- Joins a bought pipe elbow to the wider tube of a water manifold outside a chiller. There is one in the supply and one in the return.
- Elbow: stainless, 42.4 mm outside, 2 mm wall, square end.
- Manifold tube: stainless, 48.3 mm outside, 2 mm wall, square end, on the same axis. The two ends face each other 22 mm apart.
- Both joints are permanent and must not leak.
- Water at 10 to 25 °C, up to 66 L/min, laid out for 10 bar.
- Worst pull: 200 N up or down on a hose connection that lies 203 mm beyond the elbow's end and 166 mm in front of the axis. That is 41 N m of bending and 33 N m of twist, if nothing else braces the manifold.
- 1,200 a year.

Two pipes of different width have to meet within 22 mm, without a step to weld across. The reducer is turned from stainless 304 hollow bar in one chucking and parted off, then TIG welded at both ends.

Each end repeats its neighbour: 42.4 and 48.3 mm outside, with a 2 mm wall. Both welds therefore join equal edges, flush inside and out. Between them the wall slopes at about 20° over 8 mm. The narrow end has a straight land of 12 mm and the wide end one of 2 mm, so both edges are square to the axis for welding.

The narrow end carries the most stress. Its section modulus is about 2,450 mm³, so 41 N m of bending gives 17 MPa and 33 N m of twist gives 7 MPa. Pressure adds 1 × 38.4 / (2 × 2) = 10 MPa. All of this is low for 304, so the wall need not be thicker than that of the pipes.

The model, in build123d:

```python
"""Manifold reducer."""

from build123d import *

PORT_X = -176
HEADER_D = 48.3
HEADER_WALL = 2
HEADER_X = (-116, 104)
BEND_D, BEND_R = 42.4, 38  # butt-weld elbow, 1 1/4 inch


def turn(*corners, mode=Mode.ADD):
    """A profile of (diameter, z) corners, revolved about z."""
    with BuildSketch(Plane.XZ) as profile:
        Polygon(*[(d / 2, z) for d, z in corners], align=None)
    revolve(profile.sketch, Axis.Z, mode=mode)


length = HEADER_X[0] - PORT_X - BEND_R
outside = [(BEND_D, 0), (BEND_D, 12), (HEADER_D, length - 2), (HEADER_D, length)]
with BuildPart() as reducer:
    turn(*outside, *[(d - 2 * HEADER_WALL, z) for d, z in reversed(outside)])

result = reducer.part
```
